Sliding jaw of an air gripper; 3,000 a year. Datum: piston axis at the housing's jaw face; y outward, z up, gripper shut.
- Housing slot, hard-anodised: neck 14 wide to z = 7.5, its upper edges chamfered 0.8, then 26.5 wide to z = 20; ends at y = 51. Jaw travels 10 mm outward.
- Wedge: T-wing 10 wide, 3.4 thick, on a 4 mm web; 7.4 mm from its back to the wedge body. The back passes y = 14, z = 14.5, leaning outward 40° from z. It drops 11.9 mm.
- Cover plate: z = 0 to 2, ends at y = 16. The slot must stay shut behind it.
- Finger: flat foot up to 50 wide, must not touch the housing. M6 and 10 mm sleeves, 20 apart.
- Switch cam: 60° dovetail, foot 11.2, keel 5.6 x 1.2, set over 14 mm by an M3 spindle at z = 17.4 with a 2.5 mm journal, braked from the side.
- 570 N at a 100 mm finger. Greased.

A 100 mm finger cocks the jaw hard in its slot, so the guide faces must be hard and true. The jaw is milled from 16MnCr5 with grinding stock, case hardened, ground and blackened. The ground T-section has 0.08 mm of play in neck and height. Running faces begin with a 5° ramp so that no edge scrapes the coating, and they carry grease pockets.

The finger pad stands 0.5 mm proud of the housing, so a wide foot clears it. Behind the pad, a heel at z = 2.5 passes over the cover plate and still overlaps it when open, by 4 mm at the sides and 2 mm at the recess.

The inner end slopes at 40° with a T-recess 10.5 mm wide; its lips are what the wedge pulls on.

The finger's moment pulls the inner screw with 57 Nm / 26.5 mm = 2.15 kN, which 7 mm of M6 thread below the sleeve seat carries. The outer hole stops 4.1 mm short of the cam's groove above. That dovetail opens at the jaw's end, where a key reaches the spindle.

The part in CadQuery (millimetres):

```python
"""Jaw. Base jaw of T-section; origin where the piston's axis meets the plane of the finger face."""

from math import cos, radians, sin, tan
import cadquery as cq


class Bore:
    """A drilled or reamed hole: diameter, depth of the full diameter, chamfer at the mouth."""

    def __init__(self, d, depth, lead=0.3):
        self.d, self.depth, self.lead = d, depth, lead


class Tapped:
    """A tapped hole: thread, pitch, thread depth, tap drill and its depth, chamfer beyond the thread."""

    def __init__(self, d, pitch, depth, core, core_depth, lead=0.2):
        self.d, self.pitch, self.depth = d, pitch, depth
        self.core, self.core_depth, self.lead = core, core_depth, lead


class Screw:
    """Thread, length, head diameter, head height, hexagon socket."""

    def __init__(self, d, length, head_d, head_h, key):
        self.d, self.length = d, length
        self.head_d, self.head_h, self.key = head_d, head_h, key


def pair(u, v):
    return [(-u, v), (u, v)]


WEDGE_ANGLE = 40                # from the piston's axis
EDGE = 0.4                      # chamfer on outside edges
DRILL_POINT, JIG_DRILL_POINT = 140, 118
GUIDE_L = 102
SLOT_Z = 20
NECK_W = 14
LIP_Z = 7.5
GUIDE_PLAY = 0.08                                       # the hard coat takes up 0.03 of it
JAW_W, JAW_TOE_Z, JAW_ROOT_R = 26, 4, 0.8               # the toe is the lower edge of the jaw's end face
PAD_PROUD = 0.5                                         # of housing and cover plate, so that a finger may be wider than the neck
PAD_END_Y, PAD_ROOT_R = 50, 0.5                         # the finger pad lies between heel and toe
JAW_INNER_Y, JAW_LEAD = 2, 0.8
RAMP_L, RAMP_ANGLE = 2, 5                               # ground where each running face begins, so that no edge scrapes the guide
GREASE_X, GREASE_Y = 10.4, (16, 26, 36)                 # grease pockets in the four running faces
GREASE_R, GREASE_DEPTH = 2, 0.5
HEEL_Y, HEEL_Z = 17, 2.5                                # shuts the slot behind the cover plate over the whole stroke
FINGER_Y = (23.5, 43.5)
FINGER_SEAT = Bore(10, 2.5)                             # H7, for 10 mm centring sleeves
FINGER = Tapped(6, 1, 9.5, 5, 11)
DOVETAIL_W, DOVETAIL_Z, DOVETAIL_ANGLE, DOVETAIL_MOUTH = 12, 16, 60, 8.5
DOVETAIL_Y, MOUTH_Y = 30.5, 28.5                        # centres of their round inner ends
KEELWAY_W, KEELWAY_Z, KEELWAY_Y = 6.5, 14.6, 31.5
SPINDLE_Z, SPINDLE_SUNK = 17.4, 0.5
SPINDLE = Screw(3, 31, 3, 0, 1.5)
JOURNAL_BORE = 2.6
BRAKE_Y = 21.9
LOCK = Tapped(3, 0.5, 13.5, 2.5, 14.5)                  # for the cam screw, from the side
HOOK_Y, WEDGE_Z = 14, 14.5                              # the wing's back at the tip of the wedge
HOOK_T = 3.5
HOOK_LIP_T = 3.5
RECESS_W, RECESS_NECK_W = 10.5, 5.5
JAW_END_Y = GUIDE_L / 2
JAW_FACE_Z = -PAD_PROUD
HEEL_STEP, TOE_STEP = HEEL_Z - JAW_FACE_Z, JAW_TOE_Z - JAW_FACE_Z
JAW_NECK_W = NECK_W - GUIDE_PLAY
JAW_SHOULDER = LIP_Z + GUIDE_PLAY / 2 - JAW_FACE_Z
JAW_H = SLOT_Z - GUIDE_PLAY / 2 - JAW_FACE_Z
DOVETAIL_FLOOR = DOVETAIL_Z - JAW_FACE_Z
JAW_AXIS_Z = SPINDLE_Z - JAW_FACE_Z
SPINDLE_TIP_Y = JAW_END_Y - SPINDLE_SUNK - SPINDLE.length
GREASE_POCKETS = [point for y in GREASE_Y for point in pair(GREASE_X, y)]
DOWN, RIGHT, LEFT = (0, 0, -1), (1, 0, 0), (-1, 0, 0)


def drilling(mouth, outward, *steps, lead=0.0, pointed=True, point=DRILL_POINT):
    """A stepped hole: steps are (diameter, depth), with a chamfered mouth and the drill's point or a flat floor."""
    r, top = steps[0][0] / 2, lead
    outline = [(0, 0), (r + lead, 0)] if lead else [(0, 0)]
    for d, depth in steps:
        outline += [(d / 2, -top), (d / 2, -depth)]
        top = depth
    outline.append((0, -top - pointed * steps[-1][0] / 2 / tan(radians(point / 2))))
    hole = cq.Workplane("XZ").polyline(outline).close().revolve(360, (0, 0, 0), (0, 1, 0))
    return hole.val().moved(cq.Location(cq.Plane(origin=mouth, normal=outward)))


def mirrored(half):
    """A symmetric outline from its right half."""
    return half + [(-u, v) for u, v in reversed(half)]


def hook_plane(z):
    """Square to the slope of the rear wing, on its back at the wedge's tip: local y points inward, local z up the slope."""
    return cq.Plane(origin=(0, HOOK_Y, z), xDir=LEFT, normal=(0, sin(radians(WEDGE_ANGLE)), cos(radians(WEDGE_ANGLE))))


def hook_y(inward, above):
    """Where a face that lies inward of the wing's back crosses the level above the wedge's tip."""
    return HOOK_Y + above * tan(radians(WEDGE_ANGLE)) - inward / cos(radians(WEDGE_ANGLE))


def jaw_plan(width):
    """The outline of the jaw's wings or neck, with the lead-in at the inner end."""
    return mirrored([(width / 2 - JAW_LEAD, JAW_INNER_Y), (width / 2, JAW_INNER_Y + JAW_LEAD), (width / 2, JAW_END_Y)])


def ramp_plane(y, z, side):
    """The ramp of a running face at height z that begins at y; side is 1 for the top and -1 for the shoulders."""
    return cq.Plane(origin=(0, y + RAMP_L, z), xDir=RIGHT, normal=(0, -sin(radians(RAMP_ANGLE)), side * cos(radians(RAMP_ANGLE))))


TOP_INNER_Y = hook_y(HOOK_T + HOOK_LIP_T, JAW_FACE_Z + JAW_H - WEDGE_Z)
TOP_RAMP, SHOULDER_RAMP = ramp_plane(TOP_INNER_Y, JAW_H, 1), ramp_plane(JAW_INNER_Y, JAW_SHOULDER, -1)
TRACK_X = JAW_NECK_W / 2 + JAW_ROOT_R

wing_section = (
    cq.Workplane("XZ")
    .center(0, (JAW_SHOULDER + JAW_H) / 2)
    .rect(JAW_W, JAW_H - JAW_SHOULDER)
    .extrude(-JAW_END_Y)
    .edges("|Y")
    .chamfer(EDGE)
)
neck = cq.Workplane("XY").polyline(jaw_plan(JAW_NECK_W)).close().extrude(JAW_SHOULDER)
jaw = (
    cq.Workplane("XY", origin=(0, 0, JAW_SHOULDER))
    .polyline(jaw_plan(JAW_W))
    .close()
    .extrude(JAW_H - JAW_SHOULDER)
    .intersect(wing_section)
    .union(neck)
)
roots = cq.selectors.BoxSelector(
    (-NECK_W / 2, JAW_INNER_Y + JAW_LEAD, JAW_SHOULDER - EDGE),
    (NECK_W / 2, JAW_END_Y, JAW_SHOULDER + EDGE),
)
jaw = jaw.edges(roots).fillet(JAW_ROOT_R)

# steps at heel and toe, which leave the finger pad
step = cq.Workplane("XY").box(2 * JAW_W, JAW_END_Y, JAW_H).edges("|X").fillet(PAD_ROOT_R)
jaw = jaw.cut(step.translate((0, HEEL_Y - JAW_END_Y / 2, HEEL_STEP - JAW_H / 2)))
jaw = jaw.cut(step.translate((0, PAD_END_Y + JAW_END_Y / 2, TOE_STEP - JAW_H / 2)))

# slanted end with the T-recess for the wedge's wing; its corners are as sharp as the T-slot cutter's
slanted_end = (
    cq.Workplane(hook_plane(WEDGE_Z - JAW_FACE_Z))
    .workplane(offset=-JAW_W)
    .polyline(mirrored([(RECESS_W / 2, 0), (RECESS_W / 2, HOOK_T), (RECESS_NECK_W / 2, HOOK_T), (RECESS_NECK_W / 2, HOOK_T + HOOK_LIP_T),
                        (JAW_W, HOOK_T + HOOK_LIP_T), (JAW_W, JAW_W)]))
    .close()
    .extrude(2 * JAW_W)
)
jaw = jaw.cut(slanted_end)

# ramps and grease pockets of the running faces
jaw = jaw.cut(cq.Workplane(TOP_RAMP).rect(2 * (TRACK_X + JAW_W), 4 * RAMP_L).extrude(RAMP_L))
jaw = jaw.cut(
    cq.Workplane(SHOULDER_RAMP)
    .pushPoints(pair(TRACK_X + JAW_W / 2, 0))
    .rect(JAW_W, 4 * RAMP_L)
    .extrude(RAMP_L)
)
for z in (JAW_H + GREASE_R - GREASE_DEPTH, JAW_SHOULDER - GREASE_R + GREASE_DEPTH):
    jaw = jaw.cut(cq.Workplane("XY", origin=(0, 0, z)).pushPoints(GREASE_POCKETS).sphere(GREASE_R))

# dovetail for the switch cam, round at its inner end, with its mouth and the way for the cam's keel
rise = (DOVETAIL_W - DOVETAIL_MOUTH) / 2 * tan(radians(DOVETAIL_ANGLE))
flank = [(DOVETAIL_W / 2, DOVETAIL_FLOOR), (DOVETAIL_MOUTH / 2, DOVETAIL_FLOOR + rise)]
dovetail_plane = cq.Workplane("XZ", origin=(0, DOVETAIL_Y, 0))
jaw = jaw.cut(dovetail_plane.polyline(mirrored(flank)).close().extrude(DOVETAIL_Y - JAW_END_Y))
jaw = jaw.cut(
    dovetail_plane
    .polyline([(0, DOVETAIL_FLOOR), *flank, (0, DOVETAIL_FLOOR + rise)])
    .close()
    .revolve(180, (0, 0, 0), (0, -1, 0))
)
for width, y, floor in ((DOVETAIL_MOUTH, MOUTH_Y, DOVETAIL_Z), (KEELWAY_W, KEELWAY_Y, KEELWAY_Z)):
    jaw = jaw.cut(
        cq.Workplane("XY", origin=(0, JAW_END_Y, floor - JAW_FACE_Z))
        .slot2D(2 * (JAW_END_Y - y) + width, width, 90)
        .extrude(SLOT_Z - floor)
    )

# bearing of the cam's spindle, and the thread of the cam screw across it
jaw = jaw.cut(drilling((0, MOUTH_Y, JAW_AXIS_Z), (0, 1, 0), (JOURNAL_BORE, MOUTH_Y - SPINDLE_TIP_Y), point=JIG_DRILL_POINT))
jaw = jaw.cut(drilling((JAW_W / 2, BRAKE_Y, JAW_AXIS_Z), RIGHT, (LOCK.d, LOCK.depth), (LOCK.core, LOCK.core_depth), lead=LOCK.lead))

# finger threads with sleeve seats
for y in FINGER_Y:
    jaw = jaw.cut(drilling((0, y, 0), DOWN, (FINGER_SEAT.d, FINGER_SEAT.depth), (FINGER.d, FINGER.depth), (FINGER.core, FINGER.core_depth),
                           lead=FINGER_SEAT.lead, pointed=False))

result = jaw
```
